- This is the visible surround of a rotary switch on a control panel. It spreads the load of the mounting screws and carries the legend and its clear window.
- Heights are from the panel's front face, positions from the shaft axis.
- Panel: 14 mm centre hole; screws of 3.9 mm with 7.4 mm heads, 14 mm above and below the axis.
- Legend plate: 60.4 × 58.6 × 0.5 mm, loose, with its front at 8.4 mm. It must not sag when pressed.
- Window: 61.7 mm square, its pane resting on the legend. Four legs, 6 mm wide, sit at the top and bottom edges, 16 mm either side of centre. Their barbs stand out 0.5 mm, at 3.2 mm height.
- The window must come off with a small blade, without loosening the screws.
- The handle turns above; stay below 10 mm and within 72 mm square.
- Indoor air, −25 to +55 °C; 30,000 pieces a year.

I make the frame a shallow tray, 65 mm square and 8.5 mm high, moulded in flame-retardant PC-ABS. The opening is 62 mm at its mouth and, with its draft, 61.86 mm at the barbs, which leaves the window 0.08 mm a side there and a rim about 1.5 mm thick.

The screw heads clamp a 1.7 mm floor through 4.3 mm holes. Four ribs and a collar round the centre hole rise from it to 7.9 mm, exactly under the 0.5 mm legend plate, so the plate is backed without a thick floor.

For the barbs I need undercuts, but no side cores. Four slots through the floor let blades of the mould reach up from behind and form ledges just above the barbs. They catch by about 0.4 mm, enough to hold and little enough to prise free. The panel covers the slots afterwards. A 4 mm notch in the lower rim lets the blade in under the pane.

The model, in CadQuery:

```python
"""Frame."""

import cadquery as cq

DRAFT = 0.75
FRAME, FRAME_H, FRAME_R, FRAME_FLOOR, OPENING = 65, 8.5, 3, 1.7, 62
PANEL_HOLE, MOUNT_PITCH = 14, 28
WINDOW_R = 2
PANE_Z = 8.4
LEGEND_T = 0.5
CATCH_PITCH = 32
CATCH_W = 6
CATCH_Z = 3.2
BARB = 0.5
FRAME_RIB = 26


def level(z):
    return cq.Workplane("XY", origin=(0, 0, z))


def rounded_square(size, radius):
    return cq.Sketch().rect(size, size).vertices().fillet(radius)


def catch_slots():
    """Slots from behind, which leave the ledges that the window's barbs catch under"""
    return (
        level(0)
        .rarray(CATCH_PITCH, OPENING - 1.2, 2, 2)
        .rect(CATCH_W + 1.4, 2.4)
        .extrude(CATCH_Z + BARB - 0.1, taper=3)
    )


body = (
    level(0)
    .placeSketch(rounded_square(FRAME, FRAME_R))
    .extrude(FRAME_H, taper=DRAFT)
    .faces(">Z")
    .edges()
    .fillet(0.9)
)
opening = (
    level(FRAME_H)
    .placeSketch(rounded_square(OPENING, WINDOW_R))
    .extrude(FRAME_FLOOR - FRAME_H, taper=DRAFT)
)
body = (
    body.cut(opening)
    .edges()
    .filter(lambda e: abs(e.Center().z - FRAME_FLOOR) < 0.01)
    .fillet(0.6)
)

# ribs and collar under the legend plate
ribs = (
    level(FRAME_FLOOR)
    .polarArray(FRAME_RIB, 0, 360, 4)
    .rect(1.1, 44)
    .pushPoints([(0, 0)])
    .circle(PANEL_HOLE / 2 + 1.4)
    .extrude(PANE_Z - LEGEND_T - FRAME_FLOOR, taper=DRAFT)
)
holes = (
    level(0)
    .circle(PANEL_HOLE / 2)
    .rarray(1, MOUNT_PITCH, 1, 2)
    .circle(2.15)
    .extrude(FRAME_H, taper=-DRAFT)
)

# notch for the blade that lifts the window
notch = (
    level(FRAME_H - 1.5)
    .center(0, -OPENING / 2)
    .box(4, 4, 1.5, centered=(True, True, False))
)

result = body.union(ribs).cut(holes).cut(catch_slots()).cut(notch)
```
